This body swings between the ears of a robot's forearm and carries the last joint. Distances are from the wrist centre, where the swing axis and the nose axis cross at 90°.

- Ears: 88 mm apart. The one on the cartridge side has a 4 mm hole for a zeroing pin, 38 mm from the swing axis, straight away from the nose at zero.
- Swing drive on one side: output face at 40 mm, pilot 45 mm, eight M5 threads on 23 mm, 4 mm pin at 18 mm radius. It can only be screwed from inside.
- Two bearing cartridges, opposite the drive and on the nose axis: 32 mm spigots from 27 to 43 mm, each with an O-ring, six M4 screws on 41 mm, 3 mm pin at 20.5 mm radius. Outside they grow to 55 mm, out to 67.5.
- Last reducer: seat at 108 mm on the nose axis, 70 mm in diameter, eight M3 screws on 64 mm, 3 mm pin at 32 mm radius.
- On every circle the first screw is half a pitch from the pin.
- Two greased mitre gears, 27 mm across, mesh at the centre.
- Swing torque: 57 N m at peak.
- 300 a year.

A hollow block with a round nose and bores on two axes suits a casting: A356, sand-cast on one core and milled from both cheeks and the nose. From solid, about two fifths of the block would be cut away, and at 300 a year a permanent mould is hard to pay for.

The block is 86 mm wide, 1 mm clear of each ear. A 52 mm chamber holds the gears and their grease, with an M6 plug above and below. The six M4 holes in the cheek end only 0.9 mm short of it, and a sand core can shift by that much, so their screws are set in thread locker to keep the grease in.

The wall to the swing drive is 10 mm thick. Its eight M5 screws, of class 10.9, go in through the opposite 32 mm cartridge bore, and their heads just fit a flat of the same size. Grease can reach this joint through the screw holes, so I count on a friction of only 0.1: 8 × 8 kN × 0.1 × 11.5 mm = 74 N m, against 57. Anaerobic flange sealant on the face keeps the grease from leaking out to the ear.

The nose is 84 mm in diameter and ends at 111 mm, with the reducer's seat 3 mm deep. A 56 mm well behind it lets the 55 mm cartridge in from the front. A 4 mm reamed hole in one cheek takes a pin for setting the joint to zero.

CAD program (CadQuery, mm):

```python
"""Wrist body."""

import math
import cadquery as cq

PITCH = {3: 0.5, 4: 0.7}
CLEARANCE = {5: 5.5}
DRILL_POINT = 118
REAMED_MOUTH = 0.3  # the lead-in of a reamed hole
DRAFT = 1  # of the castings

# Dowels: distance from the axis, diameter, length
DOWEL = {"J5": (18, 4, 10), "J6 case": (32, 3, 10), "Cartridge": (20.5, 3, 10)}

HALF, NOSE, FRONT, BLEND = 43, 84, -111, (-64, -48)
CHAMBER, CHAMBER_HALF, BORE = 26, 27, 32
J5_RECESS, J5_OUTPUT, J5_WALL = 45, 40, 30
J6_SEAT, J6_FLOOR, WELL = 70, -108, 56
EDGE = 0.5  # the lead-in of a seat
SEAL_MOUTH = (1, 30)  # the lead-in of a bore that an O-ring enters: size, angle from the axis
J5_OUTPUT_THREAD = 5  # these screws hold the wrist by friction
GREASE_THREAD = 6
J5_ZERO = ((38, 0), 4)  # through the ear opposite the swing drive into the wrist's cheek


def circle(diameter, count, first=0):
    angles = [math.radians(first + 360 * k / count) for k in range(count)]
    return [(diameter / 2 * math.cos(a), diameter / 2 * math.sin(a)) for a in angles]


J5_OUTPUT_BOLTS = circle(23, 8, 22.5)
J6_CASE_BOLTS = circle(64, 8, 22.5)
CARTRIDGE_BOLTS = circle(41, 6, 30)


def facing_y(y, sign=1):
    return cq.Plane(origin=(0, y, 0), xDir=(1, 0, 0), normal=(0, sign, 0))


def facing_x(x, sign=1):
    return cq.Plane(origin=(x, 0, 0), xDir=(0, sign, 0), normal=(sign, 0, 0))


def lean(height, angle=DRAFT):
    """How far a drafted wall leans over that height."""
    return height * math.tan(math.radians(angle))


def turned(face, profile, points=((0, 0),)):
    """Tools turned from a profile of (radius, height above the face), one at each point."""
    tool = cq.Workplane("XZ").polyline(profile).close().revolve(360, (0, 0, 0), (0, 1, 0)).val()
    return cq.Workplane(face).pushPoints(list(points)).eachpoint(lambda loc: tool.moved(loc), True)


def drill_tip(diameter):
    return diameter / 2 / math.tan(math.radians(DRILL_POINT / 2))


def tapped(face, points, d, depth):
    """Blind threads, plain at their major diameter; each ends in the drill's point."""
    core = round(d - PITCH[d] + 0.01, 1)
    drilled = depth + 3 * PITCH[d]
    profile = [
        (0, 0.3), (d / 2, 0.3), (d / 2, -depth), (core / 2, -depth),
        (core / 2, -drilled), (0, -drilled - drill_tip(core)),
    ]
    return turned(face, profile, points)


def reamed(face, point, d, depth):
    """A blind reamed hole with a lead-in."""
    core = d - 0.2
    profile = [
        (0, 0.3), (d / 2 + REAMED_MOUTH + 0.3, 0.3), (d / 2, -REAMED_MOUTH),
        (d / 2, -depth), (core / 2, -depth), (0, -depth - drill_tip(core)),
    ]
    return turned(face, profile, [point])


def dowel_hole(face, name):
    at, d, length = DOWEL[name]
    return reamed(face, (at, 0), d, length / 2 + 0.5)


# The drafted block, half round at +x, blends into a round nose at -x
radius = HALF + lean(HALF)
far = 2 * HALF
cone = (
    cq.Workplane("XY")
    .polyline([
        (BLEND[0] + 1, 0), (far, 0), (far, far), (BLEND[1] + 20, far),
        (BLEND[1], 1.5 * HALF), (BLEND[0] + 1, NOSE / 2 - 1),
    ])
    .close()
    .revolve(360, (0, 0, 0), (1, 0, 0))
)
nose = cq.Workplane("YZ", origin=(FRONT, 0, 0)).circle(NOSE / 2).extrude(BLEND[1] - FRONT)
wrist = (
    cq.Workplane("XZ")
    .moveTo(BLEND[0], -radius)
    .lineTo(0, -radius)
    .threePointArc((radius, 0), (0, radius))
    .lineTo(BLEND[0], radius)
    .close()
    .extrude(HALF, taper=DRAFT)
    .mirror("XZ", union=True)
    .intersect(cone)
    .union(nose)
)

# The mitre gears' chamber
chamber = (
    cq.Workplane("XZ", origin=(0, CHAMBER_HALF, 0))
    .circle(CHAMBER)
    .extrude(2 * CHAMBER_HALF)
    .edges("%CIRCLE")
    .fillet(5)
)
wrist = wrist.cut(chamber)

# The seat and the wall of J5's output
recess = J5_RECESS / 2
wrist = wrist.cut(turned(facing_y(HALF), [
    (0, 2), (recess + EDGE, 2), (recess + EDGE, 0), (recess, -EDGE),
    (recess, J5_OUTPUT - HALF), (0, J5_OUTPUT - HALF),
]))
wrist = wrist.cut(cq.Workplane("XZ", origin=(0, J5_WALL, 0)).circle(BORE / 2).extrude(5))

# The cross bore
size, angle = SEAL_MOUTH
mouth = size / lean(1, angle)
cross_depth = HALF - CHAMBER_HALF + 2
wrist = wrist.cut(turned(facing_y(-HALF, -1), [
    (0, 2), (BORE / 2 + size, 2), (BORE / 2 + size, 0), (BORE / 2, -mouth),
    (BORE / 2, -cross_depth), (0, -cross_depth),
]))

# J6's seat, the well and the nose bore
seat = J6_SEAT / 2
well_depth = -FRONT - HALF
bore_depth = -FRONT - CHAMBER + 8
wrist = wrist.cut(turned(facing_x(FRONT, -1), [
    (0, 2), (seat + EDGE, 2), (seat + EDGE, 0), (seat, -EDGE),
    (seat, FRONT - J6_FLOOR), (WELL / 2, FRONT - J6_FLOOR),
    (WELL / 2, -well_depth), (BORE / 2 + size, -well_depth),
    (BORE / 2, -well_depth - mouth), (BORE / 2, -bore_depth), (0, -bore_depth),
]))

# J5's output
wrist = wrist.cut(
    cq.Workplane("XZ", origin=(0, J5_OUTPUT + 0.3, 0))
    .pushPoints(J5_OUTPUT_BOLTS)
    .circle(CLEARANCE[J5_OUTPUT_THREAD] / 2)
    .extrude(J5_OUTPUT - J5_WALL + 0.6)
)
wrist = wrist.cut(dowel_hole(facing_y(J5_OUTPUT), "J5"))

# The cartridges' screws and dowels
for face in (facing_y(-HALF, -1), facing_x(-HALF, -1)):
    wrist = wrist.cut(tapped(face, CARTRIDGE_BOLTS, 4, 12))
    wrist = wrist.cut(dowel_hole(face, "Cartridge"))

# J6's case
wrist = wrist.cut(tapped(facing_x(J6_FLOOR, -1), J6_CASE_BOLTS, 3, 10))
wrist = wrist.cut(dowel_hole(facing_x(J6_FLOOR, -1), "J6 case"))

# One of two holes that line up across a joint at its zero, so that a ground pin passes both
wrist = wrist.cut(reamed(facing_y(-HALF, -1), *J5_ZERO, 8))

# The mitre gears' chamber is filled half with grease by the lower of two plugs, and vents by the upper
wrist = wrist.cut(cq.Workplane("XY").cylinder(2 * radius + 2, GREASE_THREAD / 2))

result = wrist
```
